This housing joins a robot's elbow to its rolling forearm and carries the roll drive. Datum: the elbow's joint face, on the forearm axis; distances run forward.

The elbow offers four M6 threads on a 115 mm circle at 45°, and two 6 mm dowels, 50 mm above and below the axis. The reducer seats at 52 mm: flange 95 by 8 mm, body 74 mm reaching 25.5 mm back, twelve M3 screws on 84 mm. The turning forearm starts at 65 mm. At the roll's zero a 4 mm blade must enter notches in both, on the motor's side, from 51 mm off the axis outward.

The motor's axis is 90 mm to the side. Its plate lies on the datum plane, with four M5 on 32 by 74 mm. The belt runs at 14 mm, on pulleys 41 mm across. It must be changed with the forearm on. Between the elbow and the motor's plate a gap is left over the belt's room; a 3 mm sheet, 22 by 70 mm, closes it, bonded flush into the datum face 55 mm to the side.

A hose plate needs two M5, 26 mm apart across the arm, on a face 82 mm below the axis and 15 mm forward.

Peak loads: 410 N m bending, 74 N m roll. IP54. 300 a year, hung far out on the arm.

Weight far out on the arm and 300 a year point to a sand casting in A356, milled where it meets something.

It is 64 mm long, which leaves 1 mm to the forearm. From the front, a 97 mm recess sinks the reducer's flange and screw heads, and a 74 mm bore centres its body. From the rear, a pocket 60 mm wide and 28 mm deep holds belt and pulleys. Bore and pocket meet, so the belt drives the reducer directly.

In front of the motor's pulley, a 52 mm square window lets the belt be slipped off and its tension gauged. Four tapped holes take its cover.

Bending puts 410 / (4 × 0.041 m) = 2.5 kN on each M6 screw, well under its preload. The heads are sunk 32 mm from the front, so a short screw grips solid metal. The dowels take the roll torque: 74 N m over 100 mm is 740 N each.

A cast lug below carries the hose plate.

The part in FreeCAD (millimetres):

```python
"""Roll case. x runs forward along the forearm's axis from above the elbow's axis, y toward the motor, z up; the datum, the elbow's joint face, lies at x = 130."""

import math
import FreeCAD as App
import Part
from FreeCAD import Vector

STOCK = 3  # on cast faces that are machined
DRAFT = 1.5
LEAD = 0.5  # lead-in chamfer
PITCH = {3: 0.5, 4: 0.7, 5: 0.8, 6: 1, 8: 1.25, 10: 1.5, 12: 1.75, 16: 2}
CLEAR = {3: 3.4, 4: 4.5, 5: 5.5, 6: 6.6, 8: 9, 10: 11, 12: 13.5, 16: 18}
SINK = {3: 6.2, 4: 8, 5: 9.5, 6: 11, 8: 14, 10: 17.5, 12: 20}  # counterbores for cap screws
SHEET = 3.04
ZERO_NOTCH = 4

# Strain wave unit with its crossed roller bearing
WAVE_FLANGE, WAVE_BODY, WAVE_PCD, WAVE_COUNT, WAVE_SCREW = 95, 74, 84, 12, 3
ROLL_CENTRES = 90
ELBOW_FRONT = 130
CASE_FRONT, ROLL_SEAT = 194, 182
CASE_ROWS = [(ELBOW_FRONT - STOCK, -57, 57, -62, 62, 2.8), (162, -56, 56, -60.5, 60.5, 2.8), (176, -55, 55, -57, 57, 2.1), (CASE_FRONT + 12, -53.4, 53.4, -53.4, 53.4, 2)]
CASE_LOBES, CASE_LOBE_FRONT = [(20, 0, 50), (ROLL_CENTRES - 2, 0, 50)], 166
CASE_SCREW_PCD, CASE_SCREW_SEAT, CASE_DOWELS, CASE_DOWEL, BELT_POCKET, BELT_POCKET_DEPTH = 115, 162, 100, (6, 16), 60, 28
CASE_LUG, CASE_LUG_AT, CASE_LUG_SCREWS = 44, (145, 0, -82), 26
BRIDGE, BRIDGE_Y = (22, 70, 4), 55
BELT_WINDOW, WINDOW_COVER, WINDOW_SCREWS = (52, 52, 18), (58, 44), [(65, 37), (112, 30)]  # cover: straight edge, half height
ROLL_PLATE_SLOTS = (32, 74)
ROLL_FLANGE = 108


def facing(way, x=0, y=0, z=0):
    """The face at that point which looks along way. Its own x is the piece's x, or y where it looks along x."""
    normal = [0, 0, 0]
    normal["XYZ".index(way[1])] = int(way[0] + "1")
    normal = Vector(*normal)
    across = Vector(0, 1, 0) if way[1] == "X" else Vector(1, 0, 0)
    return App.Placement(Vector(x, y, z), App.Rotation(across, normal.cross(across), normal, "ZXY"))


def circle_of(pcd, count, start=0):
    return [(pcd / 2 * math.cos(a), pcd / 2 * math.sin(a)) for a in (math.radians(start + 360 * k / count) for k in range(count))]


def ring_of(pcd, count):
    """A bolt circle that straddles the x axis."""
    return circle_of(pcd, count, 180 / count)


def corners(across, along, x=0, y=0):
    return [(x + sx * across / 2, y + sy * along / 2) for sx, sy in ((1, 1), (-1, 1), (-1, -1), (1, -1))]


def placed(tool, face, spots):
    """Copies of that tool at these spots of the face."""
    return [tool.transformed((face * App.Placement(Vector(x, y, 0), App.Rotation())).toMatrix()) for x, y in spots]


def holes(face, spots, d, depth, kind="drill", sink=()):
    """Holes in a face. kind: drill, ream or tap; depth is that of the full size. sink: a counterbore's diameter and depth."""
    pitch = PITCH.get(d, 0)
    drill = {"tap": round(d - pitch + 0.01, 1), "ream": d - 0.2}.get(kind, d)
    drill_depth = depth + {"tap": 2 * pitch, "ream": 1}.get(kind, 0)
    steps = [(sink[0] / 2, 0), (sink[0] / 2, -sink[1]), (d / 2, -sink[1])] if sink else [(d / 2, 0)]
    steps.append((d / 2, -depth))
    if drill != d:
        steps += [(drill / 2, -depth), (drill / 2, -drill_depth)]
    return placed(spun([(0, 0), *steps, (0, -drill_depth - 0.3 * drill)]), face, spots)


def pocket(face, size, depth, over=0, lead=0, spots=((0, 0),)):
    """A milled bore (size: its diameter) or a pocket with round corners (size: length, width, radius), from over above the face to depth below it."""
    if isinstance(size, tuple):
        tool = Part.Face(outline(rounded(*size), z=-depth)).extrude(Vector(0, 0, depth + over))
    else:
        r = size / 2
        mouth = [(r, -lead), (r + lead, 0)] if lead else [(r, over)]
        tool = spun([(0, -depth), (r, -depth), *mouth, (0, over)])
    return placed(tool, face, spots)


def tapped(face, spots, m, depth):
    return holes(face, spots, m, depth, "tap")


def reamed(face, spots, pin):
    """Holes that take half of that dowel."""
    return holes(face, spots, pin[0], pin[1] / 2 + 0.5, "ream")


def cleared(face, spots, m, depth, sunk=0):
    return holes(face, spots, CLEAR[m], depth, sink=(SINK[m], sunk) if sunk else ())


def notch(face, x, y, length, depth):
    """A zero notch that points at the face's middle, from a place on one of its axes."""
    return pocket(face, (*((length, ZERO_NOTCH) if x else (ZERO_NOTCH, length)), ZERO_NOTCH / 2), depth, spots=((x, y),))


def spun(profile):
    """A round body about z from its half section (radius, z)."""
    points = [Vector(r, 0, z) for r, z in profile]
    return Part.Face(Part.makePolygon(points + points[:1])).revolve(Vector(0, 0, 0), Vector(0, 0, 1), 360)


def outline(lobes, inset=0, z=0):
    """A wire around round lobes (x, y, radius) of one size, anticlockwise, with straight tangents between them."""
    centres = [Vector(x, y, z) for x, y, r in lobes]
    r = lobes[0][2] - inset
    ways = [(b - a).normalize() for a, b in zip(centres, centres[1:] + centres[:1])]
    outs = [Vector(way.y, -way.x, 0) * r for way in ways]
    edges = []
    for i, centre in enumerate(centres):
        middle = centre + (ways[i - 1] - ways[i]).normalize() * r
        edges.append(Part.Arc(centre + outs[i - 1], middle, centre + outs[i]).toShape())
        edges.append(Part.LineSegment(centre + outs[i], centres[(i + 1) % len(centres)] + outs[i]).toShape())
    return Part.Wire(edges)


def slab(lobes, parting, high, edge, on):
    """A cast plate of that outline, with draft from the parting and a round edge above."""
    inset = (high - parting) * math.tan(math.radians(DRAFT))
    cast = Part.makeLoft([outline(lobes, 0, parting), outline(lobes, inset, high)], True, True)
    cast = cast.makeFillet(edge, [e for e in cast.Edges if e.CenterOfMass.z > high - 0.01])
    return cast.transformed(on.toMatrix())


def spline(points, start, end):
    """A smooth cubic curve through the points at even parameters, with these derivatives at its ends."""
    last = len(points) - 1
    poles = [points[0], points[0] + start * (1 / 3), *points[1:-1], points[-1] - end * (1 / 3), points[-1]]
    for _ in range(60):
        for i in range(1, last):
            a = 1 / 4 if i == 1 else 1 / 6
            c = 1 / 4 if i == last - 1 else 1 / 6
            poles[i + 1] = (points[i] - poles[i] * a - poles[i + 2] * c) * (1 / (1 - a - c))
    curve = Part.BSplineCurve()
    curve.buildFromPolesMultsKnots(poles, [4] + [1] * (last - 1) + [4], [float(k) for k in range(last + 1)], False, 3)
    return curve.toShape()


def section(x, y0, y1, z0, z1, n):
    """The outline across X at x: y0 to y1 wide at height 0, z0 to z1 high. n: 2 an ellipse, 3 full, 6 nearly square."""
    y, half, edges = (y0 + y1) / 2, (y1 - y0) / 2, []
    for high in (z1, z0):
        turns = [k * math.pi / 400 for k in range(401)]
        rise = [abs(math.sin(t)) ** (2 / n) if 0 < k < 400 else 0 for k, t in enumerate(turns)]
        fine = [Vector(x, y + half * math.copysign(abs(math.cos(t)) ** (2 / n), math.cos(t)), high * r) for t, r in zip(turns, rise)]
        run = [0]
        for a, b in zip(fine, fine[1:]):
            run.append(run[-1] + (b - a).Length)
        points, i = [fine[0]], 0
        for k in range(1, 12):
            s = run[-1] * k / 12
            while run[i + 1] <= s:
                i += 1
            points.append(fine[i] + (fine[i + 1] - fine[i]) * ((s - run[i]) / (run[i + 1] - run[i])))
        points.append(fine[-1])
        way = Vector(0, 0, math.copysign(run[-1] / 12, high))
        edges.append(spline(points, way, way * -1))
    return Part.Wire(edges)


def even(rows, count):
    """Rows at even steps, on curves that pass through the given ones and never overshoot them."""
    steps = [b[0] - a[0] for a, b in zip(rows, rows[1:])]
    rates = [[(v - u) / h for u, v in zip(a, b)] for a, b, h in zip(rows, rows[1:], steps)]
    slopes = [rates[0], *([2 * p * q / (p + q) if p * q > 0 else 0 for p, q in zip(a, b)] for a, b in zip(rates, rates[1:])), rates[-1]]
    for i in range(count):
        s, k = i * sum(steps) / (count - 1), 0
        while k < len(steps) - 1 and s > steps[k]:
            s, k = s - steps[k], k + 1
        t, h = s / steps[k], steps[k]
        yield [(1 + 2 * t) * (1 - t) ** 2 * a + t * (1 - t) ** 2 * h * p + t * t * (3 - 2 * t) * b + t * t * (t - 1) * h * q for a, b, p, q in zip(rows[k], rows[k + 1], slopes[k], slopes[k + 1])]


def flowing(rows, count=14):
    """A smooth solid along X through rows (x, y0, y1, z0, z1, fullness)."""
    return Part.makeLoft([section(*row) for row in even(rows, count)], True, False, False, 8)


def rounded(length, width, r, x=0, y=0):
    """The lobes of a rectangle with round corners."""
    return [(u, v, r) for u, v in dict.fromkeys(corners(length - 2 * r, width - 2 * r, x, y))]


ALONG = facing("+X")
CASE_REAR = facing("-X", ELBOW_FRONT)
CASE_MOUTH = facing("+X", CASE_FRONT)
ROLL_UNIT = facing("+X", ROLL_SEAT)
CASE_REAR_FACE = pocket(CASE_REAR, (230, 180, 10), 0, over=STOCK + 1, spots=((36, 12),))
CASE_DOWEL_HOLES = reamed(CASE_REAR, circle_of(CASE_DOWELS, 2, 90), CASE_DOWEL)
CASE_BELT_ROOM = pocket(CASE_REAR, (ROLL_CENTRES + BELT_POCKET, BELT_POCKET, BELT_POCKET / 2), BELT_POCKET_DEPTH, spots=((ROLL_CENTRES / 2, 0),))
CASE_PLATE_HOLES = tapped(CASE_REAR, corners(*ROLL_PLATE_SLOTS, ROLL_CENTRES), 5, 12)
CASE_BRIDGE_SEAT = pocket(CASE_REAR, BRIDGE, SHEET + 0.06, spots=((BRIDGE_Y, 0),))
CASE_FRONT_FACE = pocket(CASE_MOUTH, (130, 130, 10), 0, over=STOCK + 1)
CASE_RECESS = pocket(CASE_MOUTH, WAVE_FLANGE + 2, CASE_FRONT - ROLL_SEAT)
CASE_PILOT = pocket(ROLL_UNIT, WAVE_BODY, 28, lead=LEAD)
CASE_ZERO = notch(CASE_MOUTH, ROLL_FLANGE / 2 + 3, 0, 12, 4)
CASE_UNIT_HOLES = tapped(ROLL_UNIT, ring_of(WAVE_PCD, WAVE_COUNT), WAVE_SCREW, 10)
CASE_SCREW_HOLES = cleared(CASE_MOUTH, ring_of(CASE_SCREW_PCD, 4), 6, CASE_FRONT - ELBOW_FRONT + 1, CASE_FRONT - CASE_SCREW_SEAT)
CASE_LUG_UNDER = facing("-Z", *CASE_LUG_AT)
CASE_LUG_FACE = pocket(CASE_LUG_UNDER, (56, CASE_LUG + 24, 10), 0, over=6)
CASE_LUG_HOLES = tapped(CASE_LUG_UNDER, [(0, -CASE_LUG_SCREWS / 2), (0, CASE_LUG_SCREWS / 2)], 5, 12)
CASE_LOBE = facing("+X", CASE_LOBE_FRONT)
CASE_WINDOW_FACE = pocket(CASE_LOBE, (90, 116, 10), 0, over=STOCK + 1, spots=((WINDOW_COVER[0] + 44.5, 0),))
CASE_WINDOW = pocket(CASE_LOBE, BELT_WINDOW, CASE_LOBE_FRONT - ELBOW_FRONT - BELT_POCKET_DEPTH + 1, spots=((ROLL_CENTRES, 0),))  # the belt is seen, slipped on and gauged here
CASE_WINDOW_HOLES = tapped(CASE_LOBE, [(y, side * z) for y, z in WINDOW_SCREWS for side in (-1, 1)], 4, 9)


def roll_case_skin():
    rear = ELBOW_FRONT - STOCK
    skin = flowing(CASE_ROWS, count=11)
    skin = skin.cut(Part.makeBox(20, 200, 200, Vector(CASE_FRONT + STOCK, -100, -100)))
    skin = skin.fuse(slab(CASE_LOBES, rear, CASE_LOBE_FRONT + STOCK, 8, ALONG)).removeSplitter()
    skin = skin.fuse(slab(rounded(CASE_LUG, 36, 6, 0, CASE_LUG_AT[2] + 15), rear, ELBOW_FRONT + 28, 4, ALONG)).removeSplitter()
    bore = spun([(0, ELBOW_FRONT + 20), (33, ELBOW_FRONT + 20), (34.2, CASE_FRONT + STOCK), (0, CASE_FRONT + STOCK)])
    return skin.cut(bore.transformed(ALONG.toMatrix())).removeSplitter()


case = roll_case_skin()
for feature in (
    CASE_REAR_FACE, CASE_DOWEL_HOLES, CASE_BELT_ROOM, CASE_BRIDGE_SEAT, CASE_PLATE_HOLES, CASE_LUG_FACE, CASE_LUG_HOLES,
    CASE_FRONT_FACE, CASE_RECESS, CASE_PILOT, CASE_UNIT_HOLES, CASE_SCREW_HOLES, CASE_ZERO, CASE_WINDOW_FACE, CASE_WINDOW, CASE_WINDOW_HOLES,
):
    case = case.cut(feature)

result = case
Part.show(result)
```
